Screwing this cap down closes a cable gland on its cable, which is up to 32 mm thick and passes through the cap. Heights are from the gland's hexagonal shoulder, 50 mm across flats, where the cap must stop solidly. The gland's 48 x 3 trapezoidal thread (crests 47.6 mm, neck 44.5 mm) reaches up to 13 mm. Above it stand 20 nylon fingers with roots at 13.5 mm, 44.2 mm across at 28 mm and tapering to 42.9 mm at their tips, at 30 mm. With its end at 8 mm the cap must leave them free; at the shoulder it must hold their backs at 33 to 34 mm across, 26 mm up. Fitters apply up to 13 N m with spanners that open to 60 mm. Expect oil mist and -20 to 80 °C. Yearly need: 200,000.

A ramp at 52 degrees to the axis starts 21.4 mm from the open end, so with the cap 8 mm up it just clears the finger tips. It runs into a 33 mm opening through a throat rounded to 2 mm, because on thin cable that edge slides down the fingers' backs.

The thread space is 14 mm long, enough to take the whole 13 mm of the gland's thread at the stop. A countersink helps it start. Outside the 48 mm thread, a hexagon of 53 mm across flats leaves about 2 mm of wall at the thinnest and fits the spanners. A round rim, 52.4 mm across, lands on the shoulder.

PA6 resists the oil and is tough under the spanner. The cap is injection moulded, parted under the hexagon, with a thread core that unscrews. Four flats have 22 shallow grip grooves each. They run along the pull, so they need no slides.

CAD program (CadQuery, mm):

```python
"""Cap."""

from math import cos, radians, tan
import cadquery as cq

LEAD_ANGLE, MOUTH_W = 30, 0.4  # countersink of the inside threads, to this much past their root
CORNER_R = 1.5  # blend between a flat and its blunted corner
THREAD_D = 48
THREAD_MINOR_D = 45
CAP_AF, CAP_AC, CAP_H, CAP_HEX_H = 53, 58.5, 28, 19
RIM_D, RIM_H = 52.4, 0.5  # round face under the hexagon that lands on the flange
CAP_DRAFT, SHOULDER_ANGLE = 0.6, 38
DOME_D, DOME_R, DOME_Z = 51.5, 9.5, RIM_H + CAP_HEX_H
OPENING_D, LIP_H = 33, 2
GROOVES, GROOVE_PITCH, GROOVE_W, GROOVE_DEPTH, GROOVE_DRAFT = 22, 1, 0.4, 0.2, 0.9  # on four flats
CAP_THREAD_L, RAMP_D, RAMP_ANGLE, RAMP_R = 14, 44.8, 52, 2
THROAT_R = 2  # blend from ramp to opening, which bears on the backs of the fingers on thin cable


def slope(angle):
    return tan(radians(angle))


def hexagon(across_flats, across_corners):
    """Spanner hexagon with blunted corners, two of them on the x axis."""
    return (
        cq.Sketch()
        .regularPolygon(across_flats / 2 / cos(radians(30)), 6, angle=30)
        .push([cq.Location((0, 0, 0), (0, 0, 1), 30)])
        .circle(across_corners / 2, mode="i")
        .reset()
        .vertices()
        .fillet(CORNER_R)
        .reset()
    )


def mouth(thread_d):
    """Lead-in of an inside thread that starts at z = 0."""
    return cq.Workplane(obj=cq.Solid.makeCone(thread_d / 2 + MOUTH_W, thread_d / 2, MOUTH_W * slope(LEAD_ANGLE)))


lead_in = mouth(THREAD_D)
ramp_top = CAP_H - LIP_H
ramp_foot = ramp_top - (RAMP_D - OPENING_D) / 2 / slope(RAMP_ANGLE)
shoulder_w = CAP_AC - DOME_D

# hexagon with grip grooves; two opposite flats are plain
cap = (
    cq.Workplane("XY", origin=(0, 0, RIM_H))
    .placeSketch(hexagon(CAP_AF, CAP_AC))
    .extrude(CAP_HEX_H, taper=CAP_DRAFT)
)
groove = cq.Solid.extrudeLinear(
    cq.Wire.makePolygon(
        [
            cq.Vector(-GROOVE_W, -GROOVE_DEPTH, 0),
            cq.Vector(GROOVE_W, -GROOVE_DEPTH, 0),
            cq.Vector(0, GROOVE_DEPTH, 0),
        ],
        close=True,
    ),
    [],
    cq.Vector(0, CAP_H * slope(GROOVE_DRAFT), CAP_H),
)
grooves = (
    cq.Workplane("XY", origin=(0, -CAP_AF / 2, RIM_H))
    .rarray(GROOVE_PITCH, 1, GROOVES, 1)
    .eachpoint(lambda loc: groove.moved(loc), True)
)
for angle in (60, 120, 240, 300):
    cap = cap.cut(grooves.rotate((0, 0, 0), (0, 0, 1), angle))

# rim
cap = cap.union(cq.Workplane("XY").circle(RIM_D / 2).extrude(RIM_H))

# coned shoulder
shoulder = (
    cq.Workplane("XZ")
    .polyline([
        (DOME_D / 2, DOME_Z),
        (DOME_D / 2 + shoulder_w, DOME_Z - shoulder_w * slope(SHOULDER_ANGLE)),
        (DOME_D / 2 + shoulder_w, DOME_Z),
    ])
    .close()
    .revolve(360, (0, 0, 0), (0, 1, 0))
)
cap = cap.cut(shoulder)

# dome
dome = (
    cq.Workplane("XZ")
    .moveTo(OPENING_D / 2, CAP_H)
    .radiusArc((DOME_D / 2, DOME_Z), DOME_R)
    .lineTo(0, DOME_Z)
    .lineTo(0, CAP_H)
    .close()
    .revolve(360, (0, 0, 0), (0, 1, 0))
)
cap = cap.union(dome)

# thread, ramp, throat and opening
hollow = (
    cq.Sketch()
    .polygon([
        (0, 0), (THREAD_D / 2, 0), (THREAD_D / 2, CAP_THREAD_L), (THREAD_MINOR_D / 2, CAP_THREAD_L),
        (RAMP_D / 2, ramp_foot), (OPENING_D / 2, ramp_top), (OPENING_D / 2, CAP_H), (0, CAP_H), (0, 0),
    ])
    .vertices(cq.selectors.NearestToPointSelector((RAMP_D / 2, ramp_foot, 0)))
    .fillet(RAMP_R)
    .reset()
    .vertices(cq.selectors.NearestToPointSelector((OPENING_D / 2, ramp_top, 0)))
    .fillet(THROAT_R)
    .reset()
)
cap = cap.cut(cq.Workplane("XZ").placeSketch(hollow).revolve(360, (0, 0, 0), (0, 1, 0)))
cap = cap.cut(lead_in)

result = cap
```
